Air leaks upwards between the fan and the fins of a server heat sink. We want the product label to close that gap as well.

Measured from the heat sink's centre, x along the airflow, in mm: the fan's outlet flange has a flat top edge from x = -20 to -16. The centre fins run from x = -10.5 to 45.5 and y = -26.25 to 26.25, with their tops flush with the fan. Small slits cross their top near x = -4 and 24. Shorter side fins carry on to y = ±43.75, with slits near x = 13 and 24. On both sides, sheet roofs begin at y = ±24.5 and lie 0.2 above the fins.

Fan pressure is at most 230 Pa and the fins may reach about 65 °C. It must peel off when the fan is changed. 50,000 a year.

The label runs from x = -20 to 36, 56 mm long. That gives it the full 4 mm of the fan's flange to stick to, spans the 5.5 mm gap and covers both rows of slits in the centre fins but for the last 2 mm at each end. The side fins' slits stay open. At 48.5 mm wide it stops 0.25 mm short of the roof on each side.

Strength isn't a concern: 230 Pa on 5.5 x 48.5 mm lifts it with only 0.06 N. It does have to stay flat over the open gap while warm, so it is polycarbonate film, 0.2 mm thick, with adhesive on the back. That thickness also keeps its face no higher than the roofs' underside.

It is cut with a steel-rule die. The corners are rounded to 2 mm, which suits the die and gives an edge less likely to lift by itself.

The part in CadQuery (millimetres):

```python
"""Top label. The origin is the middle of its adhesive face, at x = 8, y = 0 from the heat sink's centre; z points up."""

import cadquery as cq

FILM, LABEL_R = 0.2, 2
LABEL_FRONT, LABEL_REAR, LABEL_W = -20, 36, 48.5
length = LABEL_REAR - LABEL_FRONT
width = LABEL_W
thickness = FILM

result = (
    cq.Workplane("XY")
    .rect(length, width)
    .extrude(thickness)
    .edges("|Z")
    .fillet(LABEL_R)
)
```
